Two slides of a desktop robot are each pulled by an HTD 3M belt, 15 mm wide, and each needs a clamp that locks it to the belt without cutting it. Heights run from the rail face, sideways distances from the middle between the two belt runs. The belt stands on edge from height 3 to 18 mm, its back against a rib and the flats between its teeth at 9.17 mm. The opposite rib slopes at 18°, from 5.2 mm beyond the middle at height 3 to the middle itself at height 19, where a roof closes the space. Two M3 screws come through the roof, 20 mm apart along the belt and 4.5 mm from the middle toward the belt. The belt pulls with up to 170 N; 2,400 clamps a year.

A straight rib and a sloping one leave a wedge-shaped space, so the clamp is a wedge that the screws draw toward the roof. The section is constant along the belt: I extrude it in 6063-T6, saw it to 30 mm, mill the tooth grooves and tap the holes.

Nine grooves at 3 mm pitch take the belt's teeth. At 170 N each tooth carries 19 N. The grooves are 1.15 mm deep and run the full height.

The sloping flank matches the rib's 18°. The clamp stands from height 3 to 17.5 mm, which leaves it 1.5 mm to climb before it meets the roof, so thickness errors in belt and ribs are taken up. It still covers 14.5 of the belt's 15 mm.

With 0.2 N m on each M3 screw the pull is about 2 x 330 N, and the slope turns it into an estimated squeeze of 700 N. The threads are blind and 9 mm deep.

The part in build123d (millimetres):

```python
"""Belt clamp. A toothed wedge. Its screws draw it up the sloping rib with 0.2 N m each, and it squeezes the belt against the other rib with about 700 N."""

import math
from typing import NamedTuple
from build123d import *

DOWN = (0, 0, -1)
PITCH = {3: 0.5, 4: 0.7, 5: 0.8, 6: 1.0, 8: 1.25}
DRILL_POINT = 0.3  # length of a drill's point, in diameters


class Holes(NamedTuple):
    """A pattern of like holes: their mouths, the way into the piece, and their sizes."""

    at: list
    along: tuple
    d: float
    depth: float
    how: str = "drill"
    blind: bool = False
    seat: tuple = ()  # counterbore: diameter, depth
    sink: float = 0  # countersink: diameter

    @property
    def pilot(self):
        """Diameter and depth of the drilling that comes before a tap or reamer."""
        if self.how == "tap":
            return round(self.d - PITCH[self.d] + 0.01, 1), self.depth + 3 * PITCH[self.d] * self.blind
        if self.how == "ream":
            return self.d - 0.2, self.depth + 1.0 * self.blind
        return self.d, self.depth

    def places(self, inward=0.0):
        """Where the screws or pins of these holes stand, so far in from the mouths."""
        way = Vector(self.along)
        return [Plane(Vector(p) + way * inward, z_dir=-way).location for p in self.at]

    def heads(self):
        return self.places(self.seat[1] if self.seat else 0)


def tapped(at, along, d, depth, blind=True):
    return Holes(at, along, d, depth, "tap", blind)


def cut_holes(table):
    """Drills a table of hole patterns into the part that is being built."""
    cutters = []
    for holes in table.values():
        r, (core, deep) = holes.d / 2, holes.pilot
        mouth = [(r, 0)]
        if holes.seat:
            mouth = [(holes.seat[0] / 2, 0), (holes.seat[0] / 2, -holes.seat[1]), (r, -holes.seat[1])]
        if holes.sink:
            mouth = [(holes.sink / 2, 0), (r, r - holes.sink / 2)]
        step = [(core / 2, -holes.depth), (core / 2, -deep)] if deep > holes.depth else []
        tip = (0, -deep - DRILL_POINT * core * holes.blind)
        cutter = Solid.revolve(Plane.XZ * outline([(0, 0), *mouth, (r, -holes.depth), *step, tip]), 360, Axis.Z)
        cutters += [cutter.moved(place) for place in holes.places()]
    add(cutters, mode=Mode.SUBTRACT)


def outline(corners):
    """A face through corners (u, v), rounded where a corner is (u, v, radius)."""
    with BuildSketch(mode=Mode.PRIVATE) as sketch:
        add(Face(Wire.make_polygon([c[:2] for c in corners])))
        for u, v, *radius in corners:
            if radius:
                fillet(sketch.vertices().sort_by_distance((u, v, 0))[0], radius[0])
    face = sketch.face()
    return face if face.normal_at().Z > 0 else -face


def grid(xs, ys, zs):
    listed = lambda v: v if isinstance(v, (list, tuple)) else [v]
    return [(x, y, z) for x in listed(xs) for y in listed(ys) for z in listed(zs)]


def pair(offset, middle=0):
    return [middle - offset, middle + offset]


def row(count, pitch, middle=0):
    return [middle + (k - (count - 1) / 2) * pitch for k in range(count)]


def rise(length, degrees):
    return length * math.tan(math.radians(degrees))


BELT_PITCH = 3
PULLEY_TIP_R = 9.17
BELT_LOW = 3
CLAMP_LENGTH = 30
CLAMP_SCREWS = 10
CLAMP_SCREW_OFFSET = -4.5
CLAMP_TOP = 19
WEDGE_ANGLE = 18
WEDGE_DRAW = 1.5


def wedge_slope(height):
    """How far aside of the drive's middle the wedge meets its rib, at a height over the face."""
    return rise(CLAMP_TOP - height, WEDGE_ANGLE)


CLAMP_GROOVE, CLAMP_GROOVES = (1.7, 1.15, 0.75), row(9, BELT_PITCH)  # width, depth and radius, for the teeth of an HTD 3M belt
CLAMP_Z = (BELT_LOW, CLAMP_TOP - WEDGE_DRAW)
CLAMP_HOLES = {"screws": tapped(grid(pair(CLAMP_SCREWS), CLAMP_SCREW_OFFSET, CLAMP_Z[1]), DOWN, 3, 9)}


def clamp_section():
    return outline([*[(-PULLEY_TIP_R, z) for z in CLAMP_Z[::-1]], *[(wedge_slope(z), z) for z in CLAMP_Z]])


wide, deep, radius = CLAMP_GROOVE
with BuildPart() as clamp:
    extrude(Plane.YZ * clamp_section(), CLAMP_LENGTH / 2, both=True)
    with BuildSketch():
        with Locations(*[(x, -PULLEY_TIP_R) for x in CLAMP_GROOVES]):
            RectangleRounded(wide, 2 * deep, radius)
    extrude(amount=CLAMP_TOP, mode=Mode.SUBTRACT)
    cut_holes(CLAMP_HOLES)

result = clamp.part
```
